A ball valve for 12 bar needs an insert that holds the front seat, 56 mm outside with a 42 mm bore, against a floor 33.4 mm from the ball's centre, and leads the water on to an elbow of 58 mm bore at 114 mm. The valve body's bore is 72 mm up to 57 mm from that centre and 74 mm from 60 to 108, then a recess of 80 mm runs out to the elbow's flange, whose O-ring, in a groove from 63.8 to 73.2 mm across, seals on the insert's end; a pressure transmitter's 12 mm port enters from above at 74 mm and must read the water past the ball, never that in the ball's cavity. The shut ball pushes outward with about 3 kN, and 25 a year are made.

The insert slides in from the front, and a head 79.8 mm across and 6 mm thick drops into the recess. The elbow's flange clamps it there, so the ball's push goes straight into the flange without a thread.

Inside, the waterway widens from 42 to 58 mm over 75 mm, about 6 degrees a side, so the flow slows gently.

For the transmitter, four 4 mm holes lead outward at 74 mm from the ball's centre. There the outside is 1 mm clear of the body all round, so the port is fed at any angle of the insert. O-rings at 48 and 98 mm close this gallery. The inner one shuts out the ball's cavity; it runs in the 72 mm bore, so it passes the port's edge untouched.

It is turned from 6061-T6, with seat pocket and outside in one chucking so they run true, and hard anodised.

The model, in CadQuery:

```python
"""Seat retainer. It carries the front seat, and widens the waterway to the elbow, whose flange clamps its head. Four holes lead the nozzle's pressure to the transmitter;
the inner O-ring shuts them off from the ball's cavity, and is the smaller, so that it passes the port untouched."""

import cadquery as cq

VALVE_FRONT = -114
PORT = 42
CAVITY = 72
CAVITY_END = 23.5
RETAINER_HEAD = (80, 6)
SEAT_RING, SEAT_BACK, SEAT_FLOAT = 56, 33, 0.4  # the front seat: its outside, its back from the ball's centre, and its play before the floor
SENSOR_X = -74
GALLERY_D = 74
RETAINER_RINGS = (48, 98)
TAPPING_D = 4
ELBOW_BORE = 58

RING_GROOVES = {3.5: (4.8, 2.9)}  # width and depth, by the O-ring's cord


def groove(r, z, cord=3.5):
    """For an O-ring in a bore of that radius."""
    wide, deep = RING_GROOVES[cord]
    return [(r - 0.03, z - wide / 2), (r - deep, z - wide / 2), (r - deep, z + wide / 2), (r - 0.03, z + wide / 2)]


TAPPING_DEEP = 14

r, wide, end, floor = CAVITY / 2, GALLERY_D / 2, -VALVE_FRONT, SEAT_BACK + SEAT_FLOAT
head, neck, (inner, outer) = RETAINER_HEAD[0] / 2 - 0.1, end - RETAINER_HEAD[1], RETAINER_RINGS
seat = SEAT_RING / 2 + 0.05

profile = [
    (seat, CAVITY_END + 0.5),
    (seat + 0.5, CAVITY_END),
    (r - 0.03 - 1, CAVITY_END),
    (r - 0.03, CAVITY_END + 1),
    *groove(r, inner),
    (r - 0.03, outer - 10),
    (wide - 0.03, outer - 8),
    *groove(wide, outer),
    (wide - 0.03, neck),
    (head, neck),
    (head, end - 0.5),
    (head - 0.5, end),
    (ELBOW_BORE / 2, end),
    (PORT / 2, floor + 6),
    (PORT / 2, floor),
    (seat, floor),
]
retainer = cq.Workplane("XZ").polyline(profile).close().revolve(360, (0, 0), (0, 1))

tapping = cq.Workplane("YZ", origin=(CAVITY / 2, 0, -SENSOR_X)).circle(TAPPING_D / 2).extrude(-TAPPING_DEEP)
for angle in (45, 135, 225, 315):
    retainer = retainer.cut(tapping.rotate((0, 0, 0), (0, 0, 1), angle))

result = retainer
```
